A thin ball bearing in a harmonic drive has its inner ring pushed over an oval cam, which it must follow closely while turning at 3,500 rpm in grease. With the ball centres' plane as datum, the cam's seat reaches 3.175 mm to either side, with a mean diameter of 45.227 mm and lobes 0.365 mm out, and ends at a round 47.6 mm shoulder; twenty-three 5.556 mm balls run on a 53.28 mm circle, in a cage 50.9 mm inside. At peak torque each of the two lobes carries about 2.5 kN, and 5,000 rings are needed a year.

The ring must be hard for the balls yet thin enough to bend. I make it of 100Cr6, turned, hardened and ground while round; the cam gives it the oval.

The wall is 1.24 mm under the groove and 1.69 mm at the lands. Bending is highest at the lands, 0.91 mm from the neutral line: about 3 × 210,000 × 0.365 × 0.91/23.4² = 380 MPa. Stretching over the cam adds some 80 MPa: 70 from the 0.015 mm press and the rest from the oval's longer perimeter. A wall twice as thick would about double the bending.

The groove's radius is 2.9 mm, 52% of the ball's diameter, and it is 0.45 mm deep. It is ground 0.0075 mm small in radius to allow for the stretch. The ring is as wide as its seat, 6.35 mm, and the bore's 0.3 mm chamfers lead it onto the cam.

The model, in CadQuery:

```python
"""Wave inner ring."""

import math

import cadquery as cq

EDGE = 0.3
WAVE_BORE = 45.212
WAVE_D = 61.341
WAVE_INNER_W = 6.35
BALL_D = 5.556
BALL_CIRCLE = (WAVE_BORE + WAVE_D) / 2
GROOVE_R, GROOVE_H, BALL_PLAY = 2.9, 0.45, 0.005  # once fitted; the balls' grade sets the gear's backlash
LAND_EDGE = 0.15
CAM_PRESS = 0.015  # a k5 seat: 80 MPa of hoop stress in the inner ring


def ball_race(side):
    """The radii of a ball groove's bottom and of its lands: side is 1 in the outer ring and -1 in the inner ring."""
    stretch = CAM_PRESS / 2 if side < 0 else 0  # what the cam adds to the inner ring
    race = BALL_CIRCLE / 2 + side * (BALL_D + BALL_PLAY) / 2 - stretch
    return race, race - side * GROOVE_H


side = -1
back_d = WAVE_BORE
width = WAVE_INNER_W

race, land = ball_race(side)
back = back_d / 2
groove = math.sqrt(GROOVE_R**2 - (GROOVE_R - GROOVE_H) ** 2)  # half the groove's width at the lands

result = (
    cq.Workplane("XZ")
    .moveTo(back, -width / 2 + EDGE)
    .lineTo(back - side * EDGE, -width / 2)
    .lineTo(land + side * LAND_EDGE, -width / 2)
    .lineTo(land, -width / 2 + LAND_EDGE)
    .lineTo(land, -groove)
    .threePointArc((race, 0), (land, groove))
    .lineTo(land, width / 2 - LAND_EDGE)
    .lineTo(land + side * LAND_EDGE, width / 2)
    .lineTo(back - side * EDGE, width / 2)
    .lineTo(back, width / 2 - EDGE)
    .close()
    .revolve(360, (0, 0, 0), (0, 1, 0))
)
```
